A nylon collar carries a drone's landing leg and must not twist round the arm. This part locks it, standing upright through the arm. Measured from the arm's axis, it passes 12 mm holes in a metal wall that lies between 19 and 21.5 mm, above and below. Beyond the wall it sits in nylon seats of 12.2 mm, which end 31.2 mm above and 40.2 mm below the axis. The worst landing twists the collar with 147 N m. Power leads pass beside it, from 8.6 mm off its axis. Mass counts on an aircraft. The yearly need is 200.

The twist becomes a pair of forces in the two nylon seats. Their middles lie 26 and 31 mm from the arm's axis, so each force is 147 / 0.057 = 2.6 kN. On the shorter, upper seat that is 23 MPa, which nylon can take, so the key uses the full length of both seats: 71 mm.

It bends most at the lower wall: 2.6 kN x 10.5 mm = 27 N m. A tube of 11.9 mm with an 8 mm bore sees 206 MPa there. That suits 7075, which yields at 503 MPa. The bore saves about 10 g a piece against a solid pin.

I turn it from bar and drill it from both ends. The 11.9 mm diameter slides through the 12 mm holes with little play, and a 0.5 mm chamfer at each end finds the nylon seats.

The model, in CadQuery:

```python
"""Leg key. It lies along x: x = 0 is the arm's axis, and +x points up once it is fitted."""

import cadquery as cq

PEG_HOLE = 12
KEY_D = PEG_HOLE - 0.1
KEY_BORE = 8
KEY_Z = (-40, 31)
KEY_LEAD = 0.5

result = (
    cq.Workplane("YZ", origin=(KEY_Z[0], 0, 0))
    .circle(KEY_D / 2)
    .extrude(KEY_Z[1] - KEY_Z[0])
    .faces("<X or >X")
    .chamfer(KEY_LEAD)
    .cut(
        cq.Workplane("YZ", origin=(KEY_Z[0], 0, 0))
        .circle(KEY_BORE / 2)
        .extrude(KEY_Z[1] - KEY_Z[0])
    )
)
```
